- Middle shaft of a two-stage spur gearbox, running in oil. Datum: z from the joint face of the gear case, outward.
- Bearings: 35 x 80 x 21, from z = -21 to 0 and from 103 to 124.
- Driven gear on this shaft: bore 48 mm, from z = 0 to 44, shrunk on, with a keyway for a 14 x 9 key in reserve.
- The shaft must drive a gear of module 5 with 40 teeth, 145 mm away, from z = 48 to 96.
- Torque passed on: up to 2,440 N m, either way.
- One per cart, 60 a year.

A distance of 145 mm at module 5 leaves 290/5 - 40 = 18 teeth. I cut them on the shaft itself: a loose pinion would need a second keyed joint. So the whole shaft is 16MnCr5, turned, hobbed, case-hardened and ground.

The teeth run from z = 44 to 99 and cover the mating gear by 3 to 4 mm on each side. Their inner end is the shoulder for the driven gear. The seat is 48.08 mm for the shrink fit, with a keyway 36 mm long. Torsion there is 2.44 million/21,700 = 112 MPa.

A 48 mm collar, 4 mm wide, keeps the outer bearing off the teeth. The journals are 35.02 mm and carry no torque.

The inner corners at z = 0, 44 and 103 have a radius of 0.8 mm. A grinding wheel cannot cut them sharp, and at z = 44, under the full torque either way, a crack would start in a sharp one. The 1 mm chamfer of the gear's bore and the rounded corners of the bearings clear this radius. The turned corner between teeth and collar, at z = 99, has the same.

The model, in FreeCAD:

```python
"""Layshaft. Here the joint face of the gear case is at z = 175, not 0."""

import math
import FreeCAD as App
import Part
from FreeCAD import Vector

KEYS = {48: (14, 9, 5.5, 3.8), 80: (22, 14, 9, 5.4)}  # DIN 6885: width, height, depth in shaft and hub
TIGHT = 0.02
SHRINK = 0.08
LEAD_IN = 1
LAY_BEARING = (35, 80, 21)
LEG_IN = 135
LEG_T = 40
LEG_OUT = LEG_IN + LEG_T
BACKLASH, PRESSURE = 0.12, math.radians(20)
FAST_W = 40
SLOW_M = 5
LAY_TEETH = 18
FAST_Z = LEG_OUT + 4
LAY_PINION_W = 55
LAY_SEAT = 48
LAY_COLLAR = 48
LAY_END = FAST_Z + FAST_W + LAY_PINION_W + 4
LAY_KEY_L = 36
LAY_CORNER_R = 0.8  # for the grinding wheel and against cracks; the gear's bore clears it with a chamfer of 1


def polar(radius, degrees, z=0):
    return Vector(radius * math.cos(math.radians(degrees)), radius * math.sin(math.radians(degrees)), z)


def stepped(z, steps, edge=LEAD_IN):
    """A turned outline (r, z) from steps (diameter, end), with a chamfer on every sharp edge."""
    points = []
    for k, (d, end) in enumerate(steps):
        drops = [(d - steps[j][0]) / 2 if 0 <= j < len(steps) else math.inf for j in (k - 1, k + 1)]
        first, last = (min(edge, drop / 2) for drop in drops)
        points += [(d / 2 - first, z), (d / 2, z + first)] if first > 0 else [(d / 2, z)]
        points += [(d / 2, end - last), (d / 2 - last, end)] if last > 0 else [(d / 2, end)]
        z = end
    return points


def turned(outside):
    """The half section between an outline and the axis, revolved about z."""
    points = [Vector(r, 0, z) for r, z in outside + [(0, outside[-1][1]), (0, outside[0][1])]]
    section = Part.Face(Part.makePolygon(points + points[:1]))
    return section.revolve(Vector(0, 0, 0), Vector(0, 0, 1), 360)


def half_tooth(module, teeth, r):
    """Half the angle that an involute tooth takes at a radius."""
    pitch, involute = module * teeth / 2, lambda a: math.tan(a) - a
    return math.degrees((math.pi * module / 2 - BACKLASH) / (2 * pitch) + involute(PRESSURE) - involute(math.acos(min(pitch * math.cos(PRESSURE) / r, 1))))


def tangent_arc(start, outward, end):
    """An arc from start to end, with its centre on the line from start along outward."""
    chord = end - start
    radius = chord.Length ** 2 / (2 * chord.dot(outward))
    centre = start + outward * radius
    middle = centre + ((start + end) * 0.5 - centre).normalize() * radius
    return Part.Arc(start, middle, end).toShape()


def toothed(module, teeth, z=0):
    """Involute teeth, the first on +x."""
    pitch, half = module * teeth / 2, lambda r: half_tooth(module, teeth, r)
    base, root, tip = pitch * math.cos(PRESSURE), pitch - 1.25 * module, pitch + module
    corner = module * (0.2 + 4.5 / teeth)  # the fillet that the hob leaves
    foot, run_out = max(base, root + corner), half(root + corner) + math.degrees(corner / root)
    radii = [foot + (tip - foot) * (k / 6) ** 1.5 for k in range(7)]
    edges = []
    for middle in (360 * k / teeth for k in range(teeth)):
        spot = lambda r, angle, middle=middle: polar(r, middle + angle, z)
        sides = []
        for side in (-1, 1):
            # from the root up to the tip
            rise = [tangent_arc(spot(root, side * run_out), polar(1, middle + side * run_out), spot(root + corner, side * half(root + corner)))]
            if base > root + corner:
                rise.append(Part.LineSegment(spot(root + corner, side * half(base)), spot(base, side * half(base))).toShape())
            flank = Part.BSplineCurve()
            flank.interpolate([spot(r, side * half(r)) for r in radii])
            rise.append(flank.toShape())
            sides.append(rise)
        top = Part.Arc(spot(tip, -half(tip)), spot(tip, 0), spot(tip, half(tip))).toShape()
        gap = Part.Arc(spot(root, run_out), spot(root, 180 / teeth), spot(root, 360 / teeth - run_out)).toShape()
        edges += sides[0] + [top] + sides[1][::-1] + [gap]
    return Part.Face(Part.Wire(edges))


def key_outline(shaft, length, z):
    """A key's plan, on the floor of its seat on the +x side of the shaft."""
    width, _, depth, _ = KEYS[shaft]
    x, r, straight = shaft / 2 - depth, width / 2, (length - width) / 2
    a, b = Vector(x, -r, z - straight), Vector(x, r, z - straight)
    c, d = Vector(x, r, z + straight), Vector(x, -r, z + straight)
    plan = [
        Part.Arc(a, Vector(x, 0, z - length / 2), b),
        Part.LineSegment(b, c),
        Part.Arc(c, Vector(x, 0, z + length / 2), d),
        Part.LineSegment(d, a),
    ]
    return Part.Face(Part.Wire([e.toShape() for e in plan]))


LAY_PINION, LAY_KEY = (FAST_Z + FAST_W, FAST_Z + FAST_W + LAY_PINION_W), (LAY_SEAT, LAY_KEY_L, (LEG_OUT + FAST_Z + FAST_W) / 2)
LAY_INNER = stepped(LEG_OUT - LAY_BEARING[2], [(LAY_BEARING[0] + TIGHT, LEG_OUT), (LAY_SEAT + SHRINK, LAY_PINION[0] + 1)])[:-2] + [((LAY_SEAT + SHRINK) / 2, LAY_PINION[0])]
LAY_OUTER = [(LAY_COLLAR / 2, LAY_PINION[1])] + stepped(LAY_PINION[1], [(LAY_COLLAR, LAY_END), (LAY_BEARING[0] + TIGHT, LAY_END + LAY_BEARING[2])])[2:]
LAY_CORNERS = (LAY_INNER[2], LAY_INNER[-1], LAY_OUTER[0], LAY_OUTER[3])  # the inner corners (r, z): bearing, driven gear, collar, bearing

part = toothed(SLOW_M, LAY_TEETH, LAY_PINION[0]).extrude(Vector(0, 0, LAY_PINION_W))
part = part.fuse(turned(LAY_INNER)).fuse(turned(LAY_OUTER)).removeSplitter()
corners = [
    e for e in part.Edges
    if isinstance(e.Curve, Part.Circle)
    and any(math.dist((e.Curve.Radius, e.Curve.Center.z), corner) < 0.01 for corner in LAY_CORNERS)
]
part = part.makeFillet(LAY_CORNER_R, corners)
part = part.cut(key_outline(*LAY_KEY).extrude(Vector(20, 0, 0)))

result = part
Part.show(result)
```
